Posts hold the bare busbars and switch contacts of a 4.76 kV outdoor cabinet off its earthed steel. This is the insulating body of such a post.

- A steel cap is bedded in each end. Its head is 72 mm across and 26 thick, and its stem is 38 mm across and 34 long.
- The outer faces of the two caps are 152 mm apart. Each head stands 16 mm out of the body.
- Between the caps it withstands 60 kV impulse and 19 kV for one minute.
- Water may condense on it while the voltage is on.
- In a fault, a bar pushes the top of the post sideways with up to 4.2 kN/m x 0.62 m = 2.6 kN.
- Posts stand in rows at 200 mm.
- The cabinets take 5,400 a year.

Damp under voltage slowly burns tracks into many plastics. Glazed porcelain does not track, so I choose it. The body is turned before firing, then glazed and fired.

It is 120 mm long and 95 mm across, which leaves 120 mm of air between the caps. Four ribs, 111 mm across and 26 mm apart, lengthen the path over the surface to about 160 mm. They taper from 18 to 10 mm, and their corners are rounded to 5 mm.

Porcelain shrinks unevenly in the kiln and cannot be held to a close fit. The pockets therefore leave 3 mm for cement all round head and stem. They take each cap 44 mm deep, so that the cement can hold it against bending. Between the pockets 26 mm stays solid.

The thinnest wall is the 8.5 mm rim round a cap's head. Even if it took the whole moment at its edge, it would see 2,600 x 136 / 45,900 mm³ = 7.7 MPa. The impulse and one-minute voltages are to be tested.

CAD program (build123d, mm):

```python
"""Insulator. Glazed porcelain post with four ribs; a cap is cemented into a sanded pocket in each end."""

from build123d import *

POST_H, POST_CORE, POST_RIB = 152, 95, 111
RIB_COUNT, RIB_PITCH, RIB_ROOT, RIB_TIP = 4, 26, 18, 10
CAP_D = 72
CAP_T = 26
CAP_PROUD = 16
CEMENT_T = 3  # it takes up what the porcelain strays in the kiln
STEM_D, STEM_L = 38, 34  # head and stem lie 44 deep in their cement, which bears a fault's 354 N m
PZ = (0, 0, 1)
FLIP = Rot(180, 0, 0)


def spaced(count, pitch):
    return [pitch * (k - (count - 1) / 2) for k in range(count)]


def at_z(z):
    return Plane.XY.offset(z)


def discs(plane, d, points=((0, 0),)):
    with BuildSketch(plane) as sketch:
        with Locations(*points):
            Circle(d / 2)
    return sketch.sketch


def cap_pocket():
    """The room for a cap's stem and its cement in the lower end of an insulator, with a bed for the cap's head."""
    with BuildPart() as part:
        for d, top in ((CAP_D, CAP_T), (STEM_D, CAP_T + STEM_L)):
            extrude(discs(at_z(CAP_PROUD), d + 2 * CEMENT_T), top + CEMENT_T - CAP_PROUD, PZ)
        fillet([rim for rim in part.edges().filter_by(GeomType.CIRCLE) if rim.center().Z > CAP_T], CEMENT_T)
    return part.part


low, high, core, rib, pocket = CAP_PROUD, POST_H - CAP_PROUD, POST_CORE / 2, POST_RIB / 2, cap_pocket()
one_rib = ((core, -RIB_ROOT / 2), (rib, -RIB_TIP / 2), (rib, RIB_TIP / 2), (core, RIB_ROOT / 2))
ribs = [(r, POST_H / 2 + middle + z) for middle in spaced(RIB_COUNT, RIB_PITCH) for r, z in one_rib]
with BuildPart() as part:
    with BuildSketch(Plane.XZ):
        with BuildLine():
            FilletPolyline((0, low), (core, low), *ribs, (core, high), (0, high), radius=5)
            Line((0, high), (0, low))
        make_face()
    revolve(axis=Axis.Z)
    add([pocket, Pos(0, 0, POST_H) * FLIP * pocket], mode=Mode.SUBTRACT)

result = part.part
```
